A sensor that sees circuit boards enter a plasma cleaner has to hang over the belt. Its support spans two conveyor rails with centres 600 mm apart and tops 13 mm above the belt. Each rail has a slot with M5 nuts in pairs, 32 mm apart. The sensor weighs 13 g, is 10.8 mm thick and is held by two M3 screws 25.4 mm apart, 48 mm above the rail tops, on the side where boards arrive. It must be adjustable from the belt's middle to 170 mm toward the rear. From the plane that the sensor mounts on, there is 20 mm of room toward the arriving boards and 70 mm the other way. The air contains ozone. Production is 60 a year.

Ozone and the thin section make bare stainless steel the simple choice: 304 sheet, 2 mm thick, needs no coating that could chip at the adjusting slot.

The whole bridge is one laser-cut blank with a fold at each leg. The crosspiece stands upright, 20 mm high, so it is stiff against sagging over the 600 mm. Its lower edge is 38 mm above the rails, or 51 mm above the belt, so the work passes well below it.

The feet fold away from the arriving boards, where there is room. They are 50 mm long and 24 mm wide, each with two 5.5 mm holes 32 mm apart for the paired nuts, so a foot can't twist on its rail.

For adjustment there is a single slot, 3.4 mm wide and 195.4 mm between the centres of its ends. That is the 170 mm of travel plus the 25.4 mm between the sensor's screws, and both screws run in it.

CAD program (build123d, mm):

```python
"""Entry bracket.

The origin is on top of the rear rail, at the middle of its width, in the plane that the sensor mounts on.
x points away from the arriving boards and y to the rear; the belt's middle is at y = -300.
"""

from build123d import *

CELL = 40
HALF = CELL / 2
DOUBLE_NUT_PITCH = 32
CLEAR = {3: 3.4, 4: 4.5, 5: 5.5, 6: 6.6, 8: 9}  # clearance holes
PLATE = 2
BETWEEN = 560  # inside the rails
SIDE_Y = BETWEEN / 2 + HALF  # middle of a rail, from the belt's middle
SENSOR_RISE = 48
SENSOR_HOLES = 25.4
SENSOR_FOOT_XS = (11, 11 + DOUBLE_NUT_PITCH)
SENSOR_SHIFT = 170
X, Y, Z = Vector(1, 0, 0), Vector(0, 1, 0), Vector(0, 0, 1)
UP = (Align.CENTER, Align.CENTER, Align.MIN)
CUT = Mode.SUBTRACT


def at(point, out=Z, across=None):
    """A place whose z points along out. On an upright face its y points up."""
    out = Vector(out).normalized()
    if across is None:
        across = X if abs(out.Z) > 0.999 else Z.cross(out)
    return Plane(Vector(point), Vector(across), out).location


def block(xs, ys, zs, mode=Mode.ADD):
    with Locations((min(xs), min(ys), min(zs))):
        Box(*(abs(b - a) for a, b in (xs, ys, zs)), align=(Align.MIN,) * 3, mode=mode)


def span(size, middle=0):
    return middle - size / 2, middle + size / 2


def bosses(points, way, d, long, mode=Mode.ADD):
    with Locations(*[at(p, way) for p in points]):
        Cylinder(d / 2, long, align=UP, mode=mode)


def holes(points, way, d, deep):
    bosses(points, way, d, deep, CUT)


def outline(points):
    """A sketch through (x, y) or (x, y, corner radius)."""
    if sum(a[0] * b[1] - a[1] * b[0] for a, b in zip(points, points[1:] + points[:1])) < 0:
        points = points[::-1]
    with BuildSketch() as sketch:
        Polygon(*[p[:2] for p in points], align=None)
        for x, y, radius in [p for p in points if len(p) == 3]:
            fillet(sketch.vertices().sort_by_distance((x, y, 0))[0], radius)
    return sketch.sketch


def prism(sketch, axis, ends, mode=Mode.ADD):
    """Extrudes a sketch between two coordinates: along "x" it lies in y, z; along "y" in x, z; along "z" in x, y."""
    plane, way = {"x": (Plane.YZ, X), "y": (Plane.XZ, Y), "z": (Plane.XY, Z)}[axis]
    extrude(Pos(way * min(ends)) * (plane * sketch), amount=abs(ends[1] - ends[0]), dir=way, mode=mode)


def slots(points, apart, wide, turn=0):
    with BuildSketch() as sketch:
        with Locations(*points):
            SlotCenterToCenter(apart, wide, rotation=turn)
    return sketch.sketch


def folded(line, t):
    """The section of a bent sheet that lies to the left of the line. A third number is a bend's inner radius, if it isn't t."""
    spots = [Vector(p[:2]) for p in line]
    ways = [(b - a).normalized() for a, b in zip(spots, spots[1:])]
    near, far = [], []
    for p, spot, a, b in zip(line, spots, ways[:1] + ways, ways + ways[-1:]):
        other = spot + Z.cross(a + b) * (t / (1 + a.dot(b)))
        r, turn = p[2] if len(p) == 3 else t, a.cross(b).Z
        radii = ((), ()) if abs(turn) < 1e-9 else ((r + t,), (r,)) if turn > 0 else ((r,), (r + t,))
        near.append((spot.X, spot.Y, *radii[0]))
        far.append((other.X, other.Y, *radii[1]))
    return outline(near + far[::-1])


hand = 1

top, legs = SENSOR_RISE + 10, (0, -2 * SIDE_Y)
with BuildPart() as bracket:
    for y in legs:
        prism(folded([(0, top), (0, 0), (hand * 50, 0)][::hand], PLATE), "y", span(24, y))
    block((0, hand * PLATE), legs, (top - 20, top))
    holes([(hand * x, y) for x in SENSOR_FOOT_XS for y in legs], Z, CLEAR[5], PLATE)
    prism(slots([(SENSOR_SHIFT / 2 - SIDE_Y, SENSOR_RISE)], SENSOR_SHIFT + SENSOR_HOLES, CLEAR[3]), "x", (0, hand * PLATE), CUT)

result = bracket.part
```
